Please design the rear cover of a servo motor. It keeps water and knocks off the position sensor, carries the signal connector, and gives a fitter access to the shaft's end. It comes off for service.

Datum: its front joint face, z = 0, rearward positive, y up. The shield in front is 189 across there, flats about 122 wide, corners recessed to radius 93.5. It offers a 177.92 spigot, 6 long with a 175 x 2 O-ring, a 5 mm dowel standing out 6 at (-40, 87), and M6 threads at (-53, 84) and its quarter turns, for M6 x 35 screws that engage 10.

Inside, the sensor is 52 across to z = 32, its nut 28 across to z = 37, and a 14 mm shaft end turns up to z = 63. A screw plug M30 x 1.5, 11 long, seats at z = 57 with a 27.5 x 2 O-ring; it is hollow, 21 wide to z = 66, and the shaft end turns inside it.

The connector's 28 mm square foot sits at x = 26, z = 19.5, y = 95: four M3 at 20 mm, opening 15.

-15 to 100 °C; 8,000 a year.

No real load acts here, so the rear wall is 4 mm. The horns at the corners, though, are solid, and such lumps next to thin walls suit a gravity die better than a pressure die. The alloy is A356.

The body is only 35.5 mm deep, which leaves the inside floor at z = 31.5, short of the sensor. An eight-sided crown, 150 mm across, therefore rises to z = 50 in the middle; it is arched from top to bottom. A 44 mm boss goes on to z = 57 and holds the M30 thread, with a smooth 30.6 bore at its mouth for the plug's O-ring. The boss ends at z = 44 inside, 7 mm clear of the nut.

Screw heads bear at z = 25 in pockets open to the sides, so an M6 x 35 engages 10 mm. A pad milled flat at y = 95 seats the connector. The socket is 178 H7, with a flared mouth that leads the O-ring in.

The model, in CadQuery:

```python
"""Cover: z = 0 is its front joint face. Sizes that end in _AT, and the z in SIGNAL_PLACE, count from the motor's mounting face, 230 mm further forward."""

import math
import cadquery as cq

FLANGE = 192
BODY = 191
FLAT = 124
RECESS_R = 94.5  # from the axis to the floor of a recess
HORN_ROUND, RECESS_ROUND = 4.5, 6
FRONT_L, HOUSING_L, REAR_L, COVER_L = 37.5, 105, 87.5, 35.5
HOUSING_AT = FRONT_L
REAR_AT = HOUSING_AT + HOUSING_L
COVER_AT = REAR_AT + REAR_L
REAR_DRAFT = 0.6
COVER_DRAFT = 1
CORE_DRAFT = 2
STOCK = 1.2  # on the machined faces of the die castings
BLEND = 2  # in their inside corners
LEAD_IN = 0.5
SEAM = 0.5
HORN = (53, 84)
QUARTERS = (0, 90, 180, 270)
COVER_HOLE, COVER_POCKET_R = 6.6, 8.9
COVER_HEAD_AT = 255
DOWEL_PLACE = (-40, 87)
DOWEL_HOLE, DOWEL_DEPTH = 5.3, 7.5
SPIGOT_D = 178
SOCKET_DEPTH, SOCKET_MOUTH = 6.5, (0.75, 1.25)  # the mouth is wider than the free O-ring
ROOM_R = 87.8
CROWN, CROWN_FLAT, CROWN_AT, CROWN_R = 150, 84, 280, 400
COVER_WALL = 4
CAP_AT = 287
CAP_BOSS_D = 44
CAP_THREAD = (30, 1.5, 11)
CAP_RING_BORE = 30.6
CAP_RING_W = 3
SIGNAL_PLACE, SIGNAL_PAD = (26, 249.5), 95
SIGNAL_FOOT, SIGNAL_HOLES, SIGNAL_SCREW, SIGNAL_OPENING = (28, 3), 20, (3, 8), 15


def turned(point, degrees):
    c, s = math.cos(math.radians(degrees)), math.sin(math.radians(degrees))
    return (point[0] * c - point[1] * s, point[0] * s + point[1] * c)


def lean(length, degrees):
    return length * math.tan(math.radians(degrees))


def corners(pitch):
    return [turned((pitch / 2, pitch / 2), a) for a in QUARTERS]


COVER_PLACES = [turned((-HORN[0], HORN[1]), a) for a in QUARTERS]
TAP_PITCH = {3: 0.5, 4: 0.7, 5: 0.8, 6: 1, 10: 1.5}


def outline(points):
    """A polygon with rounded corners; the third number of a point is its radius."""
    flat = cq.Sketch().polygon([p[:2] for p in [*points, points[0]]])
    for x, y, radius in points:
        flat = flat.reset().vertices(cq.selectors.NearestToPointSelector((x, y, 0))).fillet(radius)
    return flat.reset()


def revolved(profile):
    """The room between a profile and the axis."""
    points = [(0, profile[0][1]), *profile, (0, profile[-1][1])]
    return cq.Workplane("XZ").polyline(points).close().revolve(360, (0, 0, 0), (0, 1, 0))


def body_points(inset=0):
    half, horn = BODY / 2 - inset, FLAT / 2 - inset
    floor = (RECESS_R - inset) * math.sqrt(2) - horn
    outer, inner = HORN_ROUND - inset, RECESS_ROUND + inset
    quarter = [(half, horn, outer), (floor, horn, inner), (horn, floor, inner), (horn, half, outer)]
    return [(*turned(p, a), p[2]) for a in QUARTERS for p in quarter]


def screw_pocket(place, radius, z, depth):
    """The pocket for a screw's head, open to the flat and to the recess; it looks forward, toward the joint face."""
    sx, sy = (math.copysign(1, p) for p in place)
    x, y, reach = place[0] - sx * radius, place[1] - sy * radius, 3 * radius
    flat = (
        cq.Sketch()
        .push([(x + sx * reach / 2, y + sy * reach / 2)])
        .rect(reach, reach)
        .reset()
        .vertices(cq.selectors.NearestToPointSelector((x, y, 0)))
        .fillet(radius)
        .reset()
    )
    return cq.Workplane("XY", origin=(0, 0, z)).placeSketch(flat).extrude(-depth, taper=3)


def tap_depths(size, engaged):
    """How deep a blind hole is tapped and drilled for a screw that goes in so far."""
    return engaged + 1.6 * TAP_PITCH[size], engaged + 3.2 * TAP_PITCH[size]


def drilled(d, depth):
    """A blind hole down from z = 0, with the drill's point."""
    return (
        cq.Workplane("XZ")
        .polyline([(0, 1), (d / 2, 1), (d / 2, -depth), (0, -depth - 0.3 * d)])
        .close()
        .revolve(360, (0, 0, 0), (0, 1, 0))
    )


def tapped(size, engaged):
    thread, depth = tap_depths(size, engaged)
    sleeve = cq.Workplane("XY", origin=(0, 0, -thread)).circle(size / 2).extrude(thread + 1)
    return drilled(size - TAP_PITCH[size], depth).union(sleeve)


def socket_profile(z, way):
    """The counterbore that takes a spigot; way is 1 if it runs rearward from the face at z."""
    r, (wide, long) = SPIGOT_D / 2, SOCKET_MOUTH
    return [(r + 2 * wide, z - way * long), (r + wide, z), (r, z + way * long), (r, z + way * SOCKET_DEPTH)]


def seam_waste(inset):
    """What the chamfer mill takes off the body's outline at the joint face."""
    kept = (
        cq.Workplane("XY")
        .placeSketch(*[outline(body_points(inset + SEAM - deep)).moved(cq.Location((0, 0, deep))) for deep in (-SEAM, 5 * SEAM)])
        .loft(ruled=True)
    )
    return cq.Workplane("XY").circle(FLANGE).extrude(4 * SEAM).cut(kept)


def connector_pad(place, foot, top):
    """The pad under a connector, from the parting face to behind its foot."""
    return (
        cq.Workplane("XY", origin=(0, 0, -STOCK))
        .moveTo(place[0], (ROOM_R + top) / 2)
        .rect(foot[0] + 4, top - ROOM_R)
        .extrude(place[1] - COVER_AT + foot[0] / 2 + STOCK, taper=COVER_DRAFT)
    )


REAR_RIM = BODY / 2 - lean(REAR_L, REAR_DRAFT)
CAP_SEAT = CAP_AT - COVER_AT
CAP_BOSS_END = CAP_SEAT - CAP_THREAD[2] - 2
CAP_BORE = [(CAP_RING_BORE / 2 + LEAD_IN, CAP_SEAT), (CAP_RING_BORE / 2, CAP_SEAT - LEAD_IN), (CAP_RING_BORE / 2, CAP_SEAT - CAP_RING_W), (CAP_THREAD[0] / 2, CAP_SEAT - CAP_RING_W - 0.3), (CAP_THREAD[0] / 2, CAP_BOSS_END - 1)]
SIGNAL_SEAT = cq.Location((SIGNAL_PLACE[0], SIGNAL_PAD, SIGNAL_PLACE[1] - COVER_AT), (-90, 0, 0))


def crown(inset, base):
    """The eight-sided crown, arched from top to bottom."""
    half, flat, top = CROWN / 2 - inset, CROWN_FLAT / 2 - 0.4 * inset, CROWN_AT - COVER_AT - inset
    points = [(*turned(p, a), 10 - inset) for a in QUARTERS for p in ((half, flat), (flat, half))]
    arch = cq.Workplane("YZ", origin=(0, 0, top - CROWN_R)).circle(CROWN_R).extrude(CROWN, both=True)
    return (
        cq.Workplane("XY", origin=(0, 0, base))
        .placeSketch(outline(points))
        .extrude(top - base + 1, taper=4)
        .intersect(arch)
        .faces(">Z")
        .edges()
        .fillet(1.5)
    )


def cover_casting():
    floor = COVER_L - COVER_WALL
    # the inside
    room = (
        revolved([(ROOM_R, -STOCK), (ROOM_R - lean(floor, CORE_DRAFT), floor)])
        .faces(">Z")
        .edges()
        .fillet(BLEND)
        .union(crown(COVER_WALL, floor - 1))
        .cut(revolved([(CAP_BOSS_D / 2 - 2, CAP_BOSS_END), (CAP_BOSS_D / 2 - 1, CAP_SEAT)]))
    )
    casting = (
        cq.Workplane("XY", origin=(0, 0, -STOCK))
        .placeSketch(outline(body_points(BODY / 2 - REAR_RIM)))
        .extrude(COVER_L + STOCK, taper=COVER_DRAFT)
        .faces(">Z")
        .edges()
        .fillet(1.5)
        .union(connector_pad(SIGNAL_PLACE, SIGNAL_FOOT, SIGNAL_PAD + 1.5 * STOCK))
        .union(crown(0, COVER_L - 1))
    )
    # the foot of the crown
    flat = casting.faces("|Z").filter(lambda f: abs(f.Center().z - COVER_L) < 0.01).val()
    casting = casting.newObject(flat.innerWires()[0].Edges()).fillet(1.5)
    # the cap's boss, blended into the crown
    reach = CAP_BOSS_D / 2 + 3
    casting = (
        casting.union(revolved([(CAP_BOSS_D / 2 + 0.5, CAP_BOSS_END), (CAP_BOSS_D / 2, CAP_SEAT + STOCK)]))
        .edges(cq.selectors.BoxSelector((-reach, -reach, CAP_BOSS_END + 1), (reach, reach, CAP_SEAT - 1), boundingbox=True))
        .fillet(1.5)
        .cut(room)
    )
    for place in COVER_PLACES:
        casting = casting.cut(screw_pocket(place, COVER_POCKET_R, COVER_L, COVER_AT + COVER_L - COVER_HEAD_AT))
    return casting


# the machined faces: joint, cap seat and connector pad
machined = cq.Workplane("XY").box(2 * FLANGE, 2 * SIGNAL_PAD, CAP_SEAT, centered=(True, True, False))

cover = (
    cover_casting()
    .intersect(machined)
    .cut(revolved(socket_profile(0, 1)))
    .cut(revolved(CAP_BORE))
    .cut(seam_waste(BODY / 2 - REAR_RIM))
    .cut(cq.Workplane("XY").pushPoints(COVER_PLACES).circle(COVER_HOLE / 2).extrude(COVER_L))
    .cut(drilled(DOWEL_HOLE, DOWEL_DEPTH).rotate((0, 0, 0), (1, 0, 0), 180).translate((*DOWEL_PLACE, 0)))
)
signal_hole = tapped(SIGNAL_SCREW[0], SIGNAL_SCREW[1] - SIGNAL_FOOT[1]).val()
for x, y in corners(SIGNAL_HOLES):
    cover = cover.cut(cq.Workplane(obj=signal_hole.moved(SIGNAL_SEAT * cq.Location((x, y, 0)))))
cover = cover.cut(cq.Workplane(obj=drilled(SIGNAL_OPENING, SIGNAL_OPENING).val().moved(SIGNAL_SEAT)))

result = cover
```
